A humanoid robot's shoulder and elbow each end in a fork: two cheeks on a drive's axis. This part ties the cheeks together and carries the next drive below. x runs along the fork's axis, z up from it.

- Cheeks: inner faces at x ±34, each with a groove 2 deep and 8.1 wide round z −60, and two 4.5 mm holes at y ±7, z −60. The cheeks are 7 thick.
- Drive below: 62 across, its back at z −64. M3 threads at (±14, ±24.2). Two 3 mm dowels at (−19.8, 19.8) and (19.8, −19.8) stand 4.5 out of its back.
- Drive above: 82 across, on the fork's axis.
- One cheek alone brings in up to 60 N·m about x; the other runs free on a bearing.
- Dry rooms; 120 a year.

All of the 60 N·m comes in through one cheek. Two M4 screws only 14 mm apart would each have to hold 4.3 kN sideways, so the grooves do it. The plate is 72 mm long and reaches the floor of both. Along about 32 mm of groove, 2 deep, the pressure in a close fit peaks at 6 × 60,000 / (2 × 32²) = 176 MPa, which 6061 bears. A plate 8 mm thick all over wouldn't fit closely: the grooves are 8.1 wide, and 0.1 mm of play over 32 would let it rock 0.18° each way, since the screws' grip holds only about 2 × 4,000 N × 0.2 × 7 mm = 11 N·m. It would then bear on perhaps 6 mm at each end, where the pressure would peak near 2 × (60,000 / 28) / (2 × 6) = 357 MPa, above 6061's yield of about 276. So the plate's ends, from x ±32 outward, are 8.1 h7 thick, and the cheeks' designer is asked to hold the grooves to 8.1 H7, which leaves 0.03 mm of play at most. Even then each end of the groove bears on perhaps 9 mm, and the pressure peaks near 2 × (60,000 / 26) / (2 × 9) = 256 MPa, still under the yield. Between its ends the plate is faced to 8 mm, so that the drive's back lies at z −64. The M4 screws in the tapped ends only hold the cheeks on.

It is milled from both sides, and the ends are tapped in a jig. The drive hangs on four M3 screws. One dowel stands in a round 3.03 mm hole; the other in a slot that points to it, so small errors in their spacing don't matter. The corners are cut back beyond the screws, and a 30 mm hole in the middle takes out 15 g.

The model, in build123d:

```python
"""Arm bridge."""

import math
from collections import namedtuple
from build123d import *

PITCH = {2: 0.4, 3: 0.5, 4: 0.7, 5: 0.8, 6: 1, 8: 1.25}
CLEARANCE = {2: 2.4, 3: 3.4, 4: 4.5, 5: 5.5, 6: 6.6}
COUNTERBORE = {2: 4.5, 3: 6.5, 4: 7.5, 5: 9, 6: 11}
SUNK_HEAD = {2: 4.5}  # ISO 10642
LEAD = 0.5  # lead-in chamfer
DOWEL_PLAY = 0.03  # a dowel is pressed into one piece; the hole or slot of the other is this much over its size
Stage = namedtuple("Stage", "ring sun module face outside pin")
Drive = namedtuple("Drive", "name od length nose shoulder lip bearing gear lugs seat motor shaft case rear spare pins out dowel pilot stub torque rated peak speed amps grams")
LARGE = Drive("Large", 116, 72, 88, 9, 3, (50, 80, 13), (Stage(80, 16, 0.9, 11, 80, 12), Stage(99, 15, 0.5, 6, 55, 8)), (4, 88, range(0, 360, 45)), (23, 6), (100, 15, 27, 75, 62, 2.5), "6800",
              (5, 102, tuple(22.5 + 45 * k for k in range(8))), (4, 108, (22.5, 157.5, 202.5, 337.5)), (67.5, 112.5, 247.5, 292.5), (101, 281), (6, 37, tuple(k * 360 / 7 for k in range(1, 7))), (5, 16, (0,)), 20, ("6804", 1),
              2.4, 100, 150, 300, 25, (505, 177, 157, 113, 240, 320, 75, 12, 55))
SMALL = Drive("Small", 62, 60, 46, 7, 2.5, (25, 41, 8), (Stage(65, 13, 0.6, 7, 46, 7), Stage(99, 15, 0.4, 3, 46, 6)), (3, 52, range(0, 360, 60)), (21, 3.5), (50, 14, 22, 35, 26, 1.6), "688",
              (3, 56, (45, 135, 225, 315)), (3, 56, (90, 270)), (30, 150, 210, 330), (135, 315), (4, 17, (60, 120, 240, 300)), (4, 16, (0, 180)), 6, None, 0.42, 17, 48, 500, 15, (125, 40, 27, 22, 86, 60, 26, 8, 20))
COVER_H = 6.5
DOWEL_SLOT = 0.5
ARM_CHEEK = (34, 41)  # inner and outer face
ARM_BRIDGE_Z = (-64, -56)
ARM_GROOVE = (2, 0.1)  # the bridge is let into both cheeks: depth, and how much wider it is than the bridge's middle is thick
TWIST_Z = ARM_BRIDGE_Z[0] - SMALL.length
X, Y, Z = Vector(1, 0, 0), Vector(0, 1, 0), Vector(0, 0, 1)
CUT = Mode.SUBTRACT
SIDES = (1, -1)


def polar(radius, degrees):
    return radius * math.cos(math.radians(degrees)), radius * math.sin(math.radians(degrees))


def at(origin, z_dir=Z, x_dir=None):
    return Plane(origin=origin, z_dir=z_dir, x_dir=x_dir).location


def symmetric(half):
    """The corners of an outline from those of its right half."""
    return [*half, *((-p[0], *p[1:]) for p in reversed(half))]


def outline(corners, radius=0):
    """A face through corners (x, y) or (x, y, radius), each rounded."""
    points, edges, ends = [Vector(c[0], c[1]) for c in corners], [], []
    for k, corner in enumerate(points):
        r = corners[k][2] if len(corners[k]) > 2 else radius
        back, on = (points[k - 1] - corner).normalized(), (points[(k + 1) % len(points)] - corner).normalized()
        half = math.acos(back.dot(on)) / 2
        ends.append((corner + back * (r / math.tan(half)), corner + (back + on).normalized() * (r / math.sin(half) - r), corner + on * (r / math.tan(half))))
    for k, (a, m, b) in enumerate(ends):
        if (b - a).length > 1e-6:
            edges.append(Edge.make_three_point_arc(a, m, b))
        if (ends[(k + 1) % len(ends)][0] - b).length > 1e-6:
            edges.append(Edge.make_line(b, ends[(k + 1) % len(ends)][0]))
    return Face(Wire(edges))


def disc(x, y, radius):
    return Face(Wire.make_circle(radius, Plane((x, y, 0))))


def belted(*circles):
    """The face inside a belt laid round circles (x, y, radius), listed anticlockwise; it passes outside one of negative radius."""
    edges, spans = [], []
    for (x0, y0, r0), (x1, y1, r1) in zip(circles, (*circles[1:], circles[0])):
        spans.append(math.degrees(math.atan2(y1 - y0, x1 - x0) - math.acos((r0 - r1) / math.hypot(x1 - x0, y1 - y0))))
    for k, (x, y, r) in enumerate(circles):
        turn = (spans[k] - spans[k - 1]) % 360 - 360 * (r < 0)
        a, m, b = (Vector(x, y) + Vector(polar(r, spans[k - 1] + turn * t)) for t in (0, 0.5, 1))
        x1, y1, r1 = circles[(k + 1) % len(circles)]
        edges += [Edge.make_three_point_arc(a, m, b), Edge.make_line(b, Vector(x1, y1) + Vector(polar(r1, spans[k])))]
    return Face(Wire(edges))


def prism(face, axis, start, end):
    """A face drawn in (y, z), (x, z) or (x, y), run along the axis X, Y or Z."""
    plane = Plane.YZ if axis == X else Plane.XZ if axis == Y else Plane.XY
    return Solid.extrude(face.moved(Pos(axis * start) * plane.location), axis * (end - start))


def pad(face, axis, start, end, mode=Mode.ADD):
    """Extrudes a sketch, or several, into the piece that is being built."""
    add([prism(f, axis, start, end) for f in (face if isinstance(face, list) else [face])], mode=mode)


def holes(places, *steps):
    """The room of a stepped hole at each place; steps: its corners (diameter, z) from the mouth down."""
    section = outline([(0, steps[0][1]), *((d / 2, z) for d, z in steps), (0, steps[-1][1])])
    hole = Solid.revolve(section.moved(Plane.XZ.location), 360, Axis.Z)
    return [hole.moved(p) for p in places]


def cut(*rooms):
    add([solid for room in rooms for solid in (room if isinstance(room, list) else [room])], mode=CUT)


def seat(place, diameter, depth):
    """A bore with a lead-in at its mouth."""
    cut(holes([place], (diameter + 2 * LEAD, 0), (diameter, -LEAD), (diameter, -depth)))


def circle_of(place, diameter, angles, z=0):
    return [place * Pos(*polar(diameter / 2, a), z) for a in angles]


Screws = namedtuple("Screws", "kind size length grip places")


def caps(size, length, grip, places):
    return Screws("Cap screw", size, length, grip, places)


def clear(screws, sink=0):
    """Clearance holes through what the screws clamp, counterbored if the heads are sunk."""
    shank, head = CLEARANCE[screws.size], COUNTERBORE[screws.size]
    mouth = [(top := SUNK_HEAD[screws.size], 0), (shank, (shank - top) / 2)] if screws.kind == "Countersunk screw" else [(shank, 0)]
    cut(holes(screws.places, *([(head, sink), (head, 0)] if sink else []), *mouth, (shank, -screws.grip)))


def thread_depth(screws):
    return math.ceil(screws.length - screws.grip + 1.5 * PITCH[screws.size])


def tapped(screws, through=0):
    """Tapped holes under the screws: through a wall that thick, or blind with three pitches of core hole beyond the thread."""
    size, pitch, depth = screws.size, PITCH[screws.size], through or thread_depth(screws)
    core = [] if through else [(round(size - pitch, 1), -depth), (round(size - pitch, 1), -depth - math.ceil(3 * pitch))]
    cut(holes([p * Pos(0, 0, -screws.grip) for p in screws.places], (size, 0), (size, -depth), *core))


def slot(x0, y0, x1, y1, width):
    return belted((x0, y0, width / 2), (x1, y1, width / 2))


def back_dowel(d):
    """Diameter and length of the dowels in a drive's back, and their depth in the housing."""
    return (4, 20, 7) if d is LARGE else (3, 16, 5)


def back_dowels(d, place, depth):
    """Their places at that depth, with z toward the back."""
    return [p * Rot(180, 0, 0) for p in circle_of(place, d.rear[1], d.pins, -depth)]


def back_screws(d, place):
    """Through a plate 8 thick and the cover into the housing, for a drive that hangs by its back."""
    size, circle, _ = d.rear
    return caps(size, 25 if d is LARGE else 20, 8 + COVER_H, [p * Rot(180, 0, 0) for p in circle_of(place, circle, d.spare, -d.length - 8)])


def back_slot(d, place):
    """The width of the slot for the second of those dowels, and the middles of both its ends; it points to the first."""
    first, second = (spot.position for spot in back_dowels(d, place, d.length))
    along = (second - first).normalized() * DOWEL_SLOT
    return back_dowel(d)[0] + DOWEL_PLAY, (second - along, second + along)


def back_mount(d, place):
    """The screw holes, the dowel hole and the dowel slot of the level plate from which a drive hangs."""
    width, (a, b) = back_slot(d, place)
    clear(back_screws(d, place)._replace(grip=8))
    seat(back_dowels(d, place, d.length)[0] * Rot(180, 0, 0), width, 8)
    mouth, bore = (slot(a.X, a.Y, b.X, b.Y, width + 2 * lead) for lead in (LEAD, 0))
    pad(bore, Z, a.Z, a.Z + 8, CUT)
    cut(Solid.make_loft([face.outer_wire().moved(Pos(0, 0, z)) for face, z in ((mouth, a.Z), (bore, a.Z + LEAD))], ruled=True))


ARM_TWIST = at((0, 0, TWIST_Z), -Z, -Y)
ARM_BRIDGE_X = ARM_CHEEK[0] + ARM_GROOVE[0]
TONGUE_X = SMALL.od / 2 + 1  # from here outward the bridge fills the grooves: 8.1 h7 in 8.1 H7
ARM_BRIDGE_SCREWS = caps(4, 12, ARM_CHEEK[1] - ARM_BRIDGE_X, [at((s * ARM_CHEEK[1], y, sum(ARM_BRIDGE_Z) / 2), X * s) for s in SIDES for y in (-7, 7)])

with BuildPart() as part:
    low, high = ARM_BRIDGE_Z
    pad(outline(symmetric([(19, -29), (ARM_BRIDGE_X, -16, 2), (ARM_BRIDGE_X, 16, 2), (19, 29)]), 4), Z, low - ARM_GROOVE[1] / 2, high + ARM_GROOVE[1] / 2)
    for z in (low - 1, high):  # both sides are faced down to 8 where the drive and its screws sit
        pad(outline(symmetric([(TONGUE_X, -30), (TONGUE_X, 30)])), Z, z, z + 1, CUT)
    pad(disc(0, 0, 15), Z, *ARM_BRIDGE_Z, CUT)
    back_mount(SMALL, ARM_TWIST)
    tapped(ARM_BRIDGE_SCREWS)

result = part.part
```
